This piece is the left half of a desktop router's bed, on which work up to 5 kg is clamped and cut with 100 N; at worst it carries all of both. It rests on two cross-wise base members, 30 mm wide, whose top slots for M6 nuts run 15 and 465 mm behind the base's front face, and it meets the right half on the bed's middle line, while the gantry's uprights pass 135 mm from that line. The M6 nuts are 10 mm long, and a motor's M4 bolts cross the rear slot 23.6 mm either side of the middle line. Clamps need slots every 30 mm, the first 15 mm from the middle line, for M6 T-bolts with heads 22 mm long, 9.5 mm wide and 2.6 mm thick that must not turn; chips are dry, and 400 pieces a year are wanted.

Every feature but the screw holes runs lengthwise, so the piece is an extrusion in 6063-T6, 120 x 15 mm, sawn to 470 mm. The yearly need is 188 m of section, and milling the undercut slots would cost far more work.

Four slots open 6.4 mm wide. Inside, the middle two are 21.2 mm wide under 1.8 mm lips, so a 22 mm head jams before it can turn right round. The outer half of each outer slot is only 5 mm wide, which still passes half of a 9.5 mm head.

The four 6.6 mm screw holes lie between the slots, over hollow arches: 30 and 90 mm from the middle line in front, 60 and 90 mm behind, where a nut at 30 mm would run into a motor bolt. The arch's crown is 2.6 mm thick, so the screws are tightened to only 2 N m.

A solid bar of this size would sag 150 x 420³ / (48 x 69,000 x 33,750) = 0.1 mm. The hollow one sags more, and that has to be measured.

The part in build123d (millimetres):

```python
"""Left plank.

x = 0 is the plank's own middle, 60 mm left of the bed's middle line; y = 0 is its front end,
5 mm behind the base's front face; z = 0 is its underside.
"""

from build123d import *

BACK = (0, 1, 0)
UP = (0, 0, 1)
SIDES = (-1, 1)
BELOW = (Align.CENTER, Align.CENTER, Align.MAX)
CLEARANCE = {3: 3.4, 4: 4.5, 5: 5.5, 6: 6.6, 8: 9}
PLANK_W, PLANK_T, SLOT_PITCH = 120, 15, 30
PLANK_SLOT = [(3.2, 0), (3.2, 1.8), (10.6, 1.8), (10.6, 4.6), (3.2, 10.5), (3.2, 12)]
PLANK_END_SLOT = [(3.2, 0), (3.2, 1.8), (5, 1.8), (5, 4.6), (3.2, 6), (3.2, 12)]  # the outer half of an outer slot
PLANK_ARCH = [(3.2, 0), (3.2, 2.6), (4.6, 2.6), (4.6, 1.8), (9.3, 1.8), (9.3, 3.2), (2.8, 8.4), (2.8, 9.6)]  # the bed's screws bear on these arches: 2 N m, with threadlocker
PLANK_EDGE_SLOT = [(3, 0), (3, 1.8), (5.7, 1.8), (5.7, 8.2)]
BASE_L = 480
MEMBER_T = 30
BED_L = 470
BED_Y = (BASE_L - BED_L) / 2
FRONT_BED_SCREWS, REAR_BED_SCREWS = (30, 90), (60, 90)  # from the bed's middle


def at(point, way=UP, side=None):
    """A place at the point, with its z along way and its x along side."""
    return Plane(point, x_dir=side, z_dir=way).location


def holes(points, way, d, depth, lead=0):
    """Holes into the face that looks along way, with a 45 degree lead-in."""
    with Locations(*[at(p, way) for p in points]):
        Cylinder(d / 2, depth, align=BELOW, mode=Mode.SUBTRACT)
        if lead:
            Cone(d / 2, d / 2 + lead, lead, align=BELOW, mode=Mode.SUBTRACT)


def slot_outline(right, left=None):
    """A slot that opens toward +y, from its half outlines."""
    return [(-x, -d) for x, d in left or right] + [(x, -d) for x, d in reversed(right)]


def plank_section():
    crown_r, crown_z = PLANK_ARCH[-1]
    with BuildSketch() as section:
        with Locations((0, PLANK_T / 2)):
            RectangleRounded(PLANK_W, PLANK_T, 0.8)
        for k, halves in zip((-1.5, -0.5, 0.5, 1.5), ((PLANK_SLOT, PLANK_END_SLOT), (PLANK_SLOT,), (PLANK_SLOT,), (PLANK_END_SLOT, PLANK_SLOT))):
            with Locations((k * SLOT_PITCH, PLANK_T)):
                Polygon(*slot_outline(*halves), align=None, mode=Mode.SUBTRACT)
        with Locations(*[Location((k * SLOT_PITCH, 0), 180) for k in (-1, 0, 1)]):
            Polygon(*slot_outline(PLANK_ARCH), align=None, mode=Mode.SUBTRACT)
        with Locations(*[(k * SLOT_PITCH, crown_z) for k in (-1, 0, 1)]):
            Circle(crown_r, mode=Mode.SUBTRACT)
        with Locations(*[Location((s * PLANK_W / 2, PLANK_T / 2), -90 * s) for s in SIDES]):
            Polygon(*slot_outline(PLANK_EDGE_SLOT), align=None, mode=Mode.SUBTRACT)
    return Plane.XZ * section.sketch


def plank_holes(side):
    rows = ((FRONT_BED_SCREWS, MEMBER_T / 2), (REAR_BED_SCREWS, BASE_L - MEMBER_T / 2))
    return [(side * (x - PLANK_W / 2), y - BED_Y, PLANK_T) for xs, y in rows for x in xs]


side = -1

with BuildPart() as piece:
    extrude(plank_section(), BED_L, dir=BACK)
    holes(plank_holes(side), UP, CLEARANCE[6], PLANK_T)

result = piece.part
```
